Two arms of a manual lifting jib meet at a vertical elbow. Design the bearing housing at the end of the inner arm. Heights are from the housing's middle.

- It is welded to a 76.2 × 120.65 mm tube with a 9.53 mm wall, whose centre line is 1.5 mm above the middle.
- Two 32206 taper roller bearings (62 mm outside) sit in it, with the backs of their outer rings 34.25 mm above and below the middle.
- A 40 × 62 × 7 shaft seal closes each end.
- A spacer 50.8 mm across lies between the bearings.
- The outer arm's fork plates turn just outside it, 133.35 mm apart.
- A friction disc, 4.4 mm thick with a 72.3 mm bore, is welded round its lower end, flush with the end face.
- The outer arm tilts it with 3.4 kN m, in any direction.

Quantity: 200 a year.

Welding pulls a bored tube out of round, and two preloaded taper bearings need seats in line. So the hub starts as thick-walled S355 tube with its seats roughed. They are bored to size only after the arm and disc are welded on.

The outside is 82.55 mm, which leaves 10.3 mm of wall behind the bearings. The bearings sit back to back, so their pressure centres lie about 100 mm apart, further than the rollers themselves. The moment then puts 34 kN on each seat, or 32 MPa over 62 × 17 mm.

One 61.98 mm bore at each end takes both outer ring and seal, since they share an outside diameter. The middle stays at 54 mm. That leaves a 4 mm shoulder behind each ring and clears the spacer.

The length of 130 mm leaves 1.7 mm to each fork plate. The lower end is turned down to 72 mm for 4.4 mm, which centres the friction disc. Chamfers of 1 mm lead bearings and seals in.

CAD program (CadQuery, mm):

```python
"""Elbow hub."""

import cadquery as cq

LEAD_IN = 0.5
TIGHT = 0.02
HUB_D, HUB_L, HUB_BORE = 82.55, 130, 54
TAPER_OD = 62
HUB_SHOULDER = 34.25  # from the hub's middle to the back of each outer ring
DISC_T = 4.4
DISC_SEAT = 72

# the drag disc's seat
seat = (
    cq.Workplane("XY", origin=(0, 0, -HUB_L / 2))
    .circle(HUB_D / 2)
    .circle(DISC_SEAT / 2)
    .extrude(DISC_T)
)

hub = (
    cq.Workplane("XY")
    .circle(HUB_D / 2)
    .extrude(HUB_L / 2, both=True)
    .faces(">Z")
    .workplane()
    .cboreHole(HUB_BORE, TAPER_OD - TIGHT, HUB_L / 2 - HUB_SHOULDER)
    .faces("<Z")
    .workplane()
    .hole(TAPER_OD - TIGHT, HUB_L / 2 - HUB_SHOULDER)
    .cut(seat)
)
hub = hub.faces("<Z or >Z").edges(cq.selectors.RadiusNthSelector(0)).chamfer(1)
hub = (
    hub.faces("<Z or >Z")
    .edges()
    .filter(lambda e: e.radius() > DISC_SEAT / 2 - 0.01)
    .chamfer(LEAD_IN)
)

result = hub
```
